For a small crossed-roller slide we need the piece that backs one rail and sets its preload from the side.

- The rail lies on top of an aluminium slide plate, along its edge. It is 100 mm long and 8 mm high, and its back is 0.8 mm in from the plate's side face.
- That side face is 12.7 mm high. It has two M5 threads, 6.35 mm below the plate's top and 25.4 mm either side of the rail's middle. The part mounts here.
- M4 set screws, 6 mm long with a lock patch, do the pushing. They must be reached from outside with the slide assembled.
- Another plate passes underneath, 20.7 mm below the slide plate's top.
- Load: the preload, and up to 85 N from the slide when the unit lies on its side.
- It is baked at 200 °C, after which the setting must return.
- Quantity: 100 a year.

There is no room on top of the slide plate behind the rail, so this part is an upright plate on the side face. It is 19.5 mm high: 12.7 mm bears on the face and 6.8 mm stands up behind the rail.

Three M4 set screws go through the upper part, 3 mm above the slide plate. One is at the middle and two are 25 mm out, almost straight above the M5 holding screws, so their push has a short way to go. The slide's 85 N pulls on the two M5 screws with 85 x 15.7 / 6.35 = 210 N together, which is little for them.

The plate is 6.35 mm thick. With the 0.8 mm gap to the rail, each set screw has 5.2 mm of thread in it and ends below the outer face.

It is milled from 6061-T6 flat bar and anodised. Being aluminium on aluminium, it keeps its place on the slide plate when both grow in a bake.

The model, in FreeCAD:

```python
"""Gib plate. Carries the screws that preload the rail; x = 0 lies on the slide plate's side face, y = 0 at the rail's middle, z = 0 level with the slide plate's underside."""

import FreeCAD as App
import Part
from FreeCAD import Vector

PLATE = 12.7
CLEARANCE = {3: 3.4, 4: 4.5, 5: 5.5, 6: 6.6, 8: 9.0}
GIB_PLATE_L, GIB_PLATE_H, GIB_PLATE_T, GIB_PLATE_SCREW_Y = 76.2, 19.5, 6.35, 25.4
PRELOAD_SCREWS = (-25, 0, 25)
Y_PRELOAD_H = 3
SIDES = (-1, 1)
LEFT = Vector(-1, 0, 0)


def drill(places, way, d, depth):
    return [Part.makeCylinder(d / 2, depth, Vector(*p), way) for p in places]


plate = Part.makeBox(GIB_PLATE_T, GIB_PLATE_L, GIB_PLATE_H, Vector(-GIB_PLATE_T, -GIB_PLATE_L / 2, 0))
holes = drill([(0, s * GIB_PLATE_SCREW_Y, PLATE / 2) for s in SIDES], LEFT, CLEARANCE[5], GIB_PLATE_T)
holes += drill([(0, y, PLATE + Y_PRELOAD_H) for y in PRELOAD_SCREWS], LEFT, 4, GIB_PLATE_T)  # M4 through

result = plate.cut(holes)
Part.show(result)
```
